- Closes the service opening under the cast foot of a bench-top robot arm. It comes off to reach a motor and belt inside.
- Datum: the base's turning axis, x forward, on the seat face 6 mm above the bench.
- The opening spans x −98 to 58 and y ±51.
- The recess round it spans x −110 to 71 and y ±63, with 10 mm corners. It is open at the rear.
- M4 threads in the seat: (±45, ±56) and (−104, ±25), at least 8 mm deep.
- Nothing may touch the bench, screw heads included.
- It carries only its own weight. Indoors, IP30.
- 500 a year.

This is a flat lid with almost no load, so the 6 mm between seat and bench decides its thickness. I use 2.28 mm sheet. With M4 button heads 2.2 mm high, 6 − 2.28 − 2.2 leaves 1.5 mm over the bench, and no countersinks are needed.

The plate is 179 × 124 mm. That leaves 1 mm to the recess at the front and sides and laps the opening by at least 11 mm, so no wire gets in past the edge. Its corners have a 9.5 mm radius to clear those of the recess.

Six 4.5 mm holes match the threads, with 0.25 mm of play round each screw.

It is laser-cut from 5052-H32 and painted. The outline and holes come from one cut without a tool, and aluminium won't rust where mopping water gets under the foot.

The model, in build123d:

```python
"""Bottom plate. Its underside is at z = 0; its upper face, at z = 2.28, lies against the seat."""

import math
from functools import cache
from typing import NamedTuple
from build123d import *

PITCH = {3: 0.5, 4: 0.7, 5: 0.8, 6: 1.0, 8: 1.25, 12: 1.0}
CLEARANCE = {3: 3.4, 4: 4.5, 5: 5.5, 6: 6.6, 8: 9, 10: 11}
FOOT_T = 15
DUCT_X = -110
DUCT_Z0 = 6
DUCT_END_WALL = 12
HATCH = (-98, 58, 51)
HATCH_PLATE, HATCH_T = (-109, 70, 62), 2.28
X = Vector(1, 0, 0)
Z = Vector(0, 0, 1)


def facing(at, way):
    """The plane through a point that looks along a way; its y points up where it can."""
    way = Vector(way).normalized()
    return Plane(Vector(at), x_dir=X if abs(way.Z) > 0.999 else Z.cross(way), z_dir=way)


def spans(circles):
    """An outline is a list of circles (x, y, r), anticlockwise, joined by tangents; r < 0 is hollow. Gives each circle's arc: the headings in and out."""
    headings = []
    for (x0, y0, r0), (x1, y1, r1) in zip(circles, [*circles[1:], circles[0]]):
        headings.append(math.atan2(y1 - y0, x1 - x0) - math.asin((r1 - r0) / math.hypot(x1 - x0, y1 - y0)))
    turns = [(b - a + math.pi / 2) % math.tau - math.pi / 2 if c[2] >= 0 else -((a - b) % math.tau) for a, b, c in zip([headings[-1], *headings], headings, circles)]
    return [(out - turn, out) for out, turn in zip(headings, turns)]


def on_circle(circle, heading):
    x, y, r = circle
    return x + r * math.sin(heading), y - r * math.cos(heading)


def oblong(x0, x1, y0, y1, r):
    return [(x1 - r, y0 + r, r), (x1 - r, y1 - r, r), (x0 + r, y1 - r, r), (x0 + r, y0 + r, r)]


def outline(circles, plane=Plane.XY):
    """The face that an outline encloses."""
    if len(circles) == 1:
        return Face(Wire.make_circle(circles[0][2], plane.shift_origin(plane.from_local_coords(circles[0][:2]))))
    arcs = [[plane.from_local_coords(on_circle(c, h)) for h in (a, (a + b) / 2, b)] for c, (a, b) in zip(circles, spans(circles))]
    rim = []
    for arc, after in zip(arcs, [*arcs[1:], arcs[0]]):
        if (arc[0] - arc[2]).length > 1e-6:
            rim.append(Edge.make_three_point_arc(*arc))
        rim.append(Edge.make_line(arc[2], after[0]))
    return Face(Wire(rim))


class Holes(NamedTuple):
    """Equal holes: their mouths, the way out of the face, and whether they are drilled, tapped or reamed."""
    spots: list
    way: Vector
    d: float
    depth: float
    kind: str = "drill"
    blind: bool = False
    counterbore: tuple = (0, 0)
    countersink: float = 0

    @property
    def drill_d(self):
        return {"drill": self.d, "tap": round(self.d - PITCH.get(self.d, 0), 1), "ream": round(self.d - 0.2, 1)}[self.kind]

    @property
    def full_depth(self):
        """How deep the tap or reamer goes."""
        return self.depth + (0 if self.blind else 2.2 * PITCH[self.d] if self.kind == "tap" else 0.6)

    @property
    def drill_depth(self):
        """How deep the drill's full diameter goes."""
        return self.full_depth + ({"drill": 0, "tap": 3 * PITCH.get(self.d, 0), "ream": 1}[self.kind] if self.blind else 0)


def grid(at, way, xs, ys):
    return [facing(at, way).from_local_coords((x, y)) for k, y in enumerate(ys) for x in xs[::1 - 2 * (k % 2)]]


def both(size):
    return -size, size


def tapped(spots, way, screw, depth, blind=True):
    return Holes(spots, way, screw, depth, "tap", blind)


hatch_holes = tapped(grid((0, 0, DUCT_Z0), -Z, [-45, 45], both(HATCH[2] + 5)), -Z, 4, FOOT_T - DUCT_Z0, False)
hatch_rear_holes = tapped(grid((DUCT_X + DUCT_END_WALL / 2, 0, DUCT_Z0), -Z, [0], both(25)), -Z, 4, 8)
HATCH_OUTLINE = oblong(HATCH_PLATE[0], HATCH_PLATE[1], -HATCH_PLATE[2], HATCH_PLATE[2], 9.5)
HATCH_SCREWS = [(spot.X, spot.Y) for spot in hatch_holes.spots + hatch_rear_holes.spots]


@cache
def make_bottom_plate():
    with BuildPart() as plate:
        with BuildSketch():
            add(outline(HATCH_OUTLINE))
            with Locations(*HATCH_SCREWS):
                Circle(CLEARANCE[4] / 2, mode=Mode.SUBTRACT)
        extrude(amount=HATCH_T)
    return plate.part


result = make_bottom_plate()
```
